This cover closes the service opening in the deck of a road-marking robot, 192 mm wide and 392 mm long, and also carries the paint: about 85 N with jug and tray, on two supports screwed down at ±86 mm, 14 and 288 mm ahead of the middle of the opening's rear edge. From the same point, threaded spacers for M4 screws stand 4 mm above the deck at ±124 mm and 7 behind, and at ±108 mm, 147 and 199 ahead, and ±112 mm, 407 ahead; a switch box sits centred 340 ahead, held from below by four thin screws on 160 × 48 mm, with its switches reaching down through the cover within 140 × 30 mm. Neighbours leave 140 mm to each side, 30 behind and 424 ahead, a foam seal needs a flat rim all round, and 200 are needed a year for use in rain.

A flat plate is enough here, because the load comes down well outside the middle: the supports are screwed on at ±86 mm, and the spacers begin at ±108. I take 3 mm aluminium 5052, laser cut and powder coated, with no bends: the seal gets a flat rim and the tray a flat seat.

The plate is 270 mm wide and 436 long, and narrows to 244 at the front, with corners of 8 mm radius. It covers every spacer and leaves a rim outside them for the foam.

The window for the switches is 144 × 34 mm. Eight 4.5 mm holes take the M4 screws, and four of 3.4 mm the box's screws. The supports' four holes, 6.4 mm, take clinch nuts, so the supports come off from above with one key. The nuts hang inside the opening, clear of the deck.

The part in CadQuery (millimetres):

```python
"""Hatch. z points up from its underside, and ahead is -y. The middle of the opening's rear edge lies at x = 0, y = -20."""

import cadquery as cq

SIDES = (1, -1)
CLEAR = {3: 3.4, 4: 4.5, 5: 5.5, 6: 6.6, 8: 9}  # clearance holes
CLINCH = {3: (4.2, 6.3, 1.5), 4: (5.4, 7.9, 2), 5: (6.4, 8.7, 2), 6: (8.7, 11, 4)}  # shank, body, height
HATCH_OUTLINE = ((135, -2), (135, -300), (122, -438))
HATCH_T = 3
TRAY_Y = -171
BOX_Y = -360
BOX_WINDOW = (72, 17)
BOX_BOSS = (80, 24)


def pairs(*points):
    """Seats at (x, y) and (-x, y)."""
    return [(side * x, y) for x, y in points for side in SIDES]


def mirrored(*points):
    """A closed outline from its half at +x."""
    return [*points, *[(-x, y) for x, y in reversed(points)]]


SCREWS = {
    "hatch": pairs((124, -13), (108, -167), (108, -219), (112, -427)),
    "support": pairs((86, TRAY_Y + 137), (86, TRAY_Y - 137)),
    "box": pairs(*[(BOX_BOSS[0], BOX_Y + side * BOX_BOSS[1]) for side in SIDES]),
}


def box_window():
    """The way for the switches and their leads"""
    x, y = BOX_WINDOW
    return cq.Sketch().rect(2 * x, 2 * y).vertices().fillet(5)


hatch = (
    cq.Workplane("XY")
    .polyline(mirrored(*HATCH_OUTLINE))
    .close()
    .extrude(HATCH_T)
    .edges("|Z")
    .fillet(8)
    .faces(">Z")
    .workplane(origin=(0, BOX_Y, 0))
    .placeSketch(box_window())
    .cutThruAll()
)

for key, d in (("hatch", CLEAR[4]), ("box", CLEAR[3]), ("support", CLINCH[5][0])):
    hatch = hatch.faces(">Z").workplane(origin=(0, 0, 0)).pushPoints(SCREWS[key]).hole(d)

result = hatch
```
